On a wall-climbing robot this plate joins a short air lift to the bars that carry its suction cups; eight are needed a year, for indoor use. With the lift's axis as datum, three 8 mm rods with M4 threads in their ends arrive from behind at 0 and ±16 across, the middle one being the piston rod, which is already centred by its own gland. On the wall side a cup bar 40 mm wide is centred 18 mm outward, with M4 screws at ±20 across and 10 either side of its line, and a tie bar begins 2.5 mm inward, with M4 screws 10 mm inward at ±9; both lie flat over the rod ends. Cable ties need M4 threads 20 mm outward, at 0 and -22 across. The piston pushes with 121 N, and 37 N acts across the rods, 91 mm behind the plate.

Both bars lie over the rod screws, so nothing may stand proud on the wall side. That sets the thickness: 3 mm of rod seat, 2.6 mm of web and a 2.4 mm counterbore for a button head make 8 mm.

The guide rods get 8 mm seats, which hold them square. The piston rod's seat is 8.4 mm, so that it keeps the line its gland gives it and does not bind. The counterbores are flat and 8.5 mm wide, with room round the heads, so that no screw pulls its rod aside.

I mill the plate from 6061-T6: seats and threads from the rods' side, then the counterbores after turning it over. It measures 56 by 52 mm, from 16 mm inward to 36 outward, and covers all the screws. The thrust acts 18 mm off the rods and can add to the side load's moment. Through the counterbores 30.5 mm of full section remains, and (121 × 18 + 37 × 91) / 325 mm³ gives 17 MPa.

The model, in CadQuery:

```python
"""Foot plate."""

import cadquery as cq

M4 = (4, 0.7)
M4_CLEAR = 4.5
EDGE_BREAK = 0.3
GUIDE_X = 16
ROD = 8
ROD_SEAT = 3  # depth of a rod's end in its plate
ROD_FLOAT = 8.4  # the piston rod's seat lets it find its own line
FOOT_W, FOOT_IN, FOOT_OUT, FOOT_T, FOOT_R = 56, -16, 36, 8, 2
FOOT_COUNTERBORE, FOOT_COUNTERBORE_DEPTH = 8.5, 2.4  # flat seats with room round the heads, so that no screw pulls its rod aside
FOOT_TIES = [(0, 20), (-22, 20)]  # M4 for the ties of the vacuum switches' leads
CUP_LINE = 18  # from the lift's axis out to the cups
BAR_SCREW_X, BAR_SCREW_Y = 20, 10
TIE_SCREW_X = 9
TIE_SCREW_Y = -10
GUIDES = (-GUIDE_X, GUIDE_X)
ROD_SPOTS = [(-GUIDE_X, 0), (0, 0), (GUIDE_X, 0)]
BAR_SPOTS = [(i * BAR_SCREW_X, j * BAR_SCREW_Y) for i in (-1, 1) for j in (-1, 1)]
TIE_SPOTS = [(i * TIE_SCREW_X, TIE_SCREW_Y) for i in (-1, 1)]


guide_seats = cq.Workplane("XY").pushPoints([(x, 0) for x in GUIDES]).circle(ROD / 2).extrude(ROD_SEAT)
piston_seat = cq.Workplane("XY").circle(ROD_FLOAT / 2).extrude(ROD_SEAT)

plate = (
    cq.Workplane("XY", origin=(0, (FOOT_IN + FOOT_OUT) / 2, 0))
    .rect(FOOT_W, FOOT_OUT - FOOT_IN)
    .extrude(FOOT_T)
    .edges("|Z")
    .fillet(FOOT_R)
    .cut(guide_seats)
    .faces("<Z")
    .edges(cq.selectors.RadiusNthSelector(-1))
    .chamfer(EDGE_BREAK)
    .cut(piston_seat)
)

result = (
    plate.copyWorkplane(cq.Workplane("XY", origin=(0, 0, FOOT_T)))
    .pushPoints(ROD_SPOTS)
    .cboreHole(M4_CLEAR, FOOT_COUNTERBORE, FOOT_COUNTERBORE_DEPTH)
    .pushPoints([(x, CUP_LINE + y) for x, y in BAR_SPOTS] + TIE_SPOTS + FOOT_TIES)
    .hole(M4[0])
)
```
